Three small ledges hold up the rear edge of a forklift's removable steel floor plate. Each stands on the front face of a vertical bulkhead. Taking that face as x = 0 with x forward, the floor's underside is at z = 548 mm above the ground at the face and rises forward at 5.5°; the plate begins 2 mm ahead of the face. The plate must lift straight off. A person of 100 kg may stand with full weight over one ledge. Mud and water get under the floor, and the yearly need is 600.

The plate only rests here, so a plain wedge is enough: 10 mm S235, laser-cut, welded on edge to the bulkhead and painted with it. Its top edge is cut at 5.5°, so the floor lies on the whole length and not on a corner.

It reaches 22 mm from the bulkhead, which puts about 20 mm under the plate. The depth is 30 mm at the weld and 12 mm at the tip. With 1,000 N right at the tip the root takes 22 N·m, and 10 × 30² / 6 = 1,500 mm³ gives 15 MPa. The lower front corner is rounded to 3 mm. There is no hole or hook, since the plate has to lift away freely.

The model, in CadQuery:

```python
"""Floor bracket. Here the bulkhead's front face lies at x = -520, not 0; z is the height above the ground."""

import math
import cadquery as cq


def cos(degrees):
    return math.cos(math.radians(degrees))


def tan(degrees):
    return math.tan(math.radians(degrees))


FRONT_WALL_X = -520
RAKE = 5.5  # the floor's slope, in degrees
FLOOR_Z = 553
FLOOR_T = 5
FLOOR_BRACKET_T = 10


def floor_under(x):
    return FLOOR_Z + (x - FRONT_WALL_X) * tan(RAKE) - FLOOR_T / cos(RAKE)


tip = FRONT_WALL_X + 22
plate = (
    cq.Workplane("XZ")
    .polyline([
        (FRONT_WALL_X, floor_under(FRONT_WALL_X) - 30),
        (tip, floor_under(tip) - 12),
        (tip, floor_under(tip)),
        (FRONT_WALL_X, floor_under(FRONT_WALL_X)),
    ])
    .close()
    .extrude(-FLOOR_BRACKET_T)
    .edges("|Y and >X")
    .edges("<Z")
    .fillet(3)
)

result = plate
```
